- What it does: forms the +y half of a moving box mast that surrounds a lift column and carries a robot arm on top.
- Datum: the arm's vertical axis; heights from the floor with the lift down.
- It meets the other half on the plane y = 0, and a 520 x 308 mm top plate (x −290 to 230) at 1,228 mm.
- A thick bearing plate is let into its y side: x = ±75, heights 280.9 to 600.9.
- The fixed covers and their screws leave an opening from x = −293 to 235, and out to y = 158.
- Inside, a drag chain hangs at x = −225, and cables behind the column reach x = 202.
- With the lift down, a service opening 110 mm wide is needed in the +x wall, centred on y = 0, up to 638 mm high.
- From the arm: 1.8 kN m of bending, and 2,250 N m of twist at peak. The lift force goes into the top plate directly.
- 200 a year, indoors.

A closed box this size cannot be folded in one piece, so each half is a channel with two bends, laser-cut from S235 sheet and welded to its partner along the end walls.

The channel is 520 mm long and 154 mm deep. That clears the chain on one side and the cables on the other, and leaves 3 to 5 mm to the fixed covers and their screws. It runs from 265 mm up to the top plate.

Because the box is large, thin sheet is enough. At 3.42 mm the closed section beside the service window has a modulus of about 627,000 mm³, so 1.8 kN m gives 2.9 MPa.

The carriage forces are local and would dent such a wall. The side therefore has a 150 x 320 mm opening for the bearing plate. Half of the service window, from 335 to 638 mm high, is cut in the +x wall while the sheet is flat.

The part in FreeCAD (millimetres):

```python
"""Far mast half. Here x = 0 is the middle of the mast, which stands at x = -30 from the arm's axis; y and z are the brief's."""

import FreeCAD as App
import Part
from FreeCAD import Vector

WINDOW_Z = 450
WINDOW_H = 376
WINDOW_R = 12
MAST_X0, MAST_X1, MAST_Y, MAST_Z, MAST_T, MAST_R, MAST_SILL = -290, 230, 154, 265, 3.42, 6, 70
MAST_X, MAST_L = (MAST_X0 + MAST_X1) / 2, MAST_X1 - MAST_X0
DOUBLER_H = 320
DOUBLER_L = 150
RIB_T = 15.88
DOUBLER_Z = MAST_Z + RIB_T
TOP_Z, MAST_TOP_T = 1247, 19.05
HATCH_W = 110


def rounded_block(x, y, r):
    """A block from -x to x and from 0 to y, as high as the mast, with its upright edges at y rounded."""
    box = Part.makeBox(2 * x, y, TOP_Z - MAST_TOP_T - MAST_Z, Vector(-x, 0, MAST_Z))
    edges = [e for e in box.Edges if e.BoundBox.ZLength > 1 and e.CenterOfMass.y > y / 2]
    return box.makeFillet(r, edges)


def make_far_mast_half():
    x = MAST_L / 2
    half = rounded_block(x, MAST_Y, MAST_R + MAST_T).cut(rounded_block(x - MAST_T, MAST_Y - MAST_T, MAST_R))

    doubler = Part.makeBox(DOUBLER_L, MAST_Y, DOUBLER_H, Vector(-MAST_X - DOUBLER_L / 2, 0, DOUBLER_Z))

    sill, head = MAST_Z + MAST_SILL, WINDOW_Z + WINDOW_H / 2  # in line with the column's window
    hatch = Part.makeBox(MAST_T, HATCH_W, head - sill, Vector(x - MAST_T, -HATCH_W / 2, sill))
    hatch = hatch.makeFillet(WINDOW_R, [e for e in hatch.Edges if e.BoundBox.XLength > MAST_T / 2])

    return half.cut(doubler).cut(hatch).removeSplitter()


result = make_far_mast_half()
Part.show(result)
```
